Operators read the spindle angle of a dividing head, which moves in steps of 15° or more, from this ring, and it also shields the spindle's collar from chips and coolant. It sits on the front face of that 124 mm collar, which is 8 mm thick and has three M5 threads evenly spaced on a 108 mm circle, and it is centred by a 91.96 mm flange standing 12 mm forward, whose front must stay free for a chuck adapter. The fixed housing face lies 10 mm behind the collar's front face and has a reference line starting 88.75 mm from the axis; the ring turns by hand, carries no cutting load, must come off for service, and is needed 1,000 times a year.

Nothing loads this ring, so legible marks and a good cover decide its shape. It is sand cast in cast iron, then turned, drilled and engraved.

The 92 mm bore centres it on the flange with 0.04 mm of play. A 1 mm chamfer on its back edge clears the 0.4 mm radius that a turning tool leaves between flange and collar; a sharp edge would ride on that radius and hold the ring nearly 0.3 mm off its seat. A recess 125 mm across and 8 mm deep swallows the collar and leaves chips only a 2 mm gap. At 175 mm across, the rim ends just over 1 mm short of the reference line.

The rim slopes by about 14°, so the marks can also be seen from the front. There are 72, one every 5° and 7.6 mm apart at the edge, with every third one longer to pick out the 15° steps. Marks alone would show the steps but not which angle is set, so figures 4 mm high from 0 to 330, one every 30°, are engraved beside the long marks; the rim has just over 8 mm free for them ahead of the short marks. The plain long mark between two figures lies 15° from each. The figures rise anticlockwise, because the spindle steps clockwise as seen from the front.

The front stands 11 mm ahead of the seat, 1 mm behind the flange face, so an adapter never touches it. The M5 heads are sunk 5.5 mm for the same reason. Three M5 jacking threads between them push the ring off the collar.

CAD program (build123d, mm):

```python
"""Faceplate. z points forward from the housing face, so the seat on the collar is at z = 10; the _Y constants count backward from the same face (z = -y)."""

from math import cos, radians, sin
from build123d import *

COLLAR_Y = -10
GAP = 2
FLANGE_D = 92
COLLAR_D = 124
DIAL_D, DIAL_FRONT_D, DIAL_FLAT_D = 175, 168, 124
DIAL_LAND_Y, DIAL_RIM_Y, DIAL_Y = -4, -18, -21
DIAL_CIRCLE, DIAL_ANGLE, DIAL_M, DIAL_SINK = 108, 45, 5, (9, 5.5)
TICKS, TICK_D, TICK_DEPTH, SHORT_TICK = 72, 1.5, 0.3, 6
BREAK = 0.4  # chamfer on the cut edges that a hand meets: drawn where it is turned, left to the chamfer mill elsewhere
SEAT_CHAMFER = 1  # clears the tool radius between the spindle's flange and collar
RIM_SLOPE = (DIAL_D - DIAL_FRONT_D) / 2 / (DIAL_LAND_Y - DIAL_RIM_Y)
FIGURE_STEP, DIGIT_PITCH = 30, 2  # degrees from figure to figure, and from digit to digit
DIGIT_GRID, DIGIT_LINE = (0.9, 1.75), 0.5  # half the width and height of a digit's path; width of its line
DIGITS = ["17931", "82", "796413", "7964631", "74693", "974631", "971364", "793", "46974136", "647931"]  # paths of 0 to 9 over the keys of a number pad, 7 8 9 on top


def polar(radius, angle):
    return radius * cos(radians(angle)), radius * sin(radians(angle))


def bolt_circle(diameter, count, start=0):
    return [polar(diameter / 2, start + 360 * k / count) for k in range(count)]


def section(points):
    """Half section (radius, z) of a turned piece."""
    return Plane.XZ * Face(Wire.make_polygon(points))


def tick_path(k):
    """Ends (radius, z) of the engraver's path along the rim; every third tick is a long one."""
    top = -DIAL_RIM_Y + 1 if k % 3 == 0 else SHORT_TICK - DIAL_LAND_Y
    return [(DIAL_D / 2 - (z + DIAL_LAND_Y) * RIM_SLOPE + TICK_D / 2 - TICK_DEPTH, z) for z in (top, GAP)]


def digit_path(digit):
    """Corners (x, y) of the engraver's path, from the digit's middle."""
    keys = [int(key) - 1 for key in DIGITS[int(digit)]]
    return [((key % 3 - 1) * DIGIT_GRID[0], (key // 3 - 1) * DIGIT_GRID[1]) for key in keys]


def digit_floor(angle):
    """Floor of a digit, midway between the short marks and the rim's front; it reads upright at the top of the ring."""
    z = (SHORT_TICK - DIAL_LAND_Y - DIAL_RIM_Y) / 2
    r = DIAL_D / 2 - (z + DIAL_LAND_Y) * RIM_SLOPE - TICK_DEPTH
    return Plane((*polar(r, angle), z), x_dir=(*polar(1, angle - 90), 0), z_dir=(*polar(1, angle), RIM_SLOPE))


outline = [(FLANGE_D / 2 + SEAT_CHAMFER, COLLAR_Y), (COLLAR_D / 2 + 0.5, COLLAR_Y), (COLLAR_D / 2 + 0.5, -GAP - BREAK), (COLLAR_D / 2 + 0.5 + BREAK, -GAP),
           (DIAL_D / 2 - BREAK, -GAP), (DIAL_D / 2, -GAP - BREAK), (DIAL_D / 2, DIAL_LAND_Y),
           (DIAL_FRONT_D / 2, DIAL_RIM_Y), (DIAL_FLAT_D / 2, DIAL_Y), (FLANGE_D / 2 + 0.5, DIAL_Y), (FLANGE_D / 2, DIAL_Y + 0.5),
           (FLANGE_D / 2, COLLAR_Y - SEAT_CHAMFER)]
with BuildPart() as plate:
    revolve(section([(r, -y) for r, y in outline]), Axis.Z)
    with Locations(*[(*p, -DIAL_Y) for p in bolt_circle(DIAL_CIRCLE, 3, DIAL_ANGLE)]):
        CounterBoreHole(DIAL_M / 2 + 0.25, DIAL_SINK[0] / 2, DIAL_SINK[1])
    with Locations(*[(*p, -DIAL_Y) for p in bolt_circle(DIAL_CIRCLE, 3, DIAL_ANGLE + 60)]):
        Hole(DIAL_M / 2)  # jacking threads
    ticks = []
    for k in range(TICKS):
        top, foot = [Vector(*polar(r, 360 * k / TICKS), z) for r, z in tick_path(k)]
        cutter = Face(Wire.make_circle(TICK_D / 2, Plane(top)))
        ticks += [Solid.extrude(cutter, foot - top), Solid.extrude(cutter, (0, 0, 2))]
    add(ticks, mode=Mode.SUBTRACT)
    # figures rise anticlockwise, since the spindle steps clockwise as seen from the front
    for angle in range(0, 360, FIGURE_STEP):
        for place, digit in enumerate(str(angle), 1):
            path = digit_path(digit)
            with BuildSketch(digit_floor(angle - place * DIGIT_PITCH)):
                for (x0, y0), (x1, y1) in zip(path, path[1:]):
                    with Locations(((x0 + x1) / 2, (y0 + y1) / 2)):
                        Rectangle(abs(x1 - x0) + DIGIT_LINE, abs(y1 - y0) + DIGIT_LINE)
    extrude(amount=1, mode=Mode.SUBTRACT)

result = plate.part
```
